An operator turns a dividing head with this crank, and it carries the spring pin that drops into a hole plate.

Datum: the step on the crank shaft where its 15 mm seat ends and an M10 thread begins; outward is positive.
- Shaft: 14.96 mm seat from −16 to 0, with a 5 mm key, 2 mm proud, from −13 to −1. A 20 mm washer and M10 nut hold the crank.
- A fixed-height sleeve ends at −18. The crank must not rub on it.
- Pin unit: a 20 mm barrel with an M12 stem 24 mm long, locked by a nut 6 mm high. It must be adjustable to any radius from 47.5 to 70 mm.
- Grip: M8 thread, on the opposite side from the pin.
- The table is 100 mm below the shaft; the crank must swing clear.

The hand pushes with up to 50 N. Volume: 600 a year.

The crank is milled in one piece from bright flat C45 bar, 25 × 20 mm, as its hub is deeper than the arm. The arm is 24 mm wide and 10 mm thick, with round ends. A slot 12.1 mm wide lets the M12 stem reach radii from 47 to 70.5 mm, a little past both limits, with 6 mm of steel on each side. The far end swings at 84 mm, 16 mm clear of the table.

The grip's M8 hole is 66 mm from the shaft on the other side. A 50 N push there gives 3.3 Nm.

A 23 mm hub is 19.5 mm deep and bored 15 mm, but the bore stops at a 2.5 mm web with a 10.5 mm hole. The nut clamps this web on the shaft's step. The hub then ends at −17, 1 mm clear of the sleeve.

The keyway is broached right through, web included, and points along the arm, where there is most metal. Below the arm it leaves only about 1.4 mm of hub wall, for a key force of 440 N. The crank is tumbled and blackened.

The part in build123d (millimetres):

```python
"""Crank. z = 0 is its outer face, 2.5 mm outside the step on the shaft; outward is +z."""

from build123d import *

KEY_W = 5
KEY_PROUD = 2.3
CIRCLE_R = [47.5 + 4.5 * k for k in range(6)]
SHAFT_D = 15
CRANK_W, CRANK_T, CRANK_HUB, CRANK_R, GRIP_R, STEM_M = 24, 10, 19.5, 72, 66, 12
CRANK_WEB = 2.5  # the nut clamps it on the shaft's step, and the hub stays clear of the plate sleeve
CUT = Mode.SUBTRACT


def rod(d, start, end, at=Location()):
    return at * Pos(0, 0, start) * Solid.make_cylinder(d / 2, end - start)


def keyway(d, width=KEY_W, proud=KEY_PROUD):
    return Pos(0, -width / 2, -300) * Solid.make_box(d / 2 + proud, width, 600)


def crank_outline():
    with BuildSketch() as outline:
        with Locations(((CRANK_R - GRIP_R) / 2, 0)):
            SlotCenterToCenter(CRANK_R + GRIP_R, CRANK_W)
    return outline.sketch


with BuildPart() as crank:
    extrude(crank_outline(), -CRANK_T)
    add(rod(CRANK_W - 1, -CRANK_HUB, 0))
    add([rod(SHAFT_D, -CRANK_HUB, -CRANK_WEB), rod(10.5, -CRANK_WEB, 0), rod(8, -CRANK_T, 0, Pos(-GRIP_R, 0))], mode=CUT)
    add(keyway(SHAFT_D), mode=CUT)
    with BuildSketch():
        with Locations(((CIRCLE_R[0] + CIRCLE_R[-1]) / 2, 0)):
            SlotCenterToCenter(CIRCLE_R[-1] - CIRCLE_R[0] + 1, STEM_M + 0.1)  # reaches every circle
    extrude(amount=-CRANK_T, mode=CUT)

result = crank.part
```
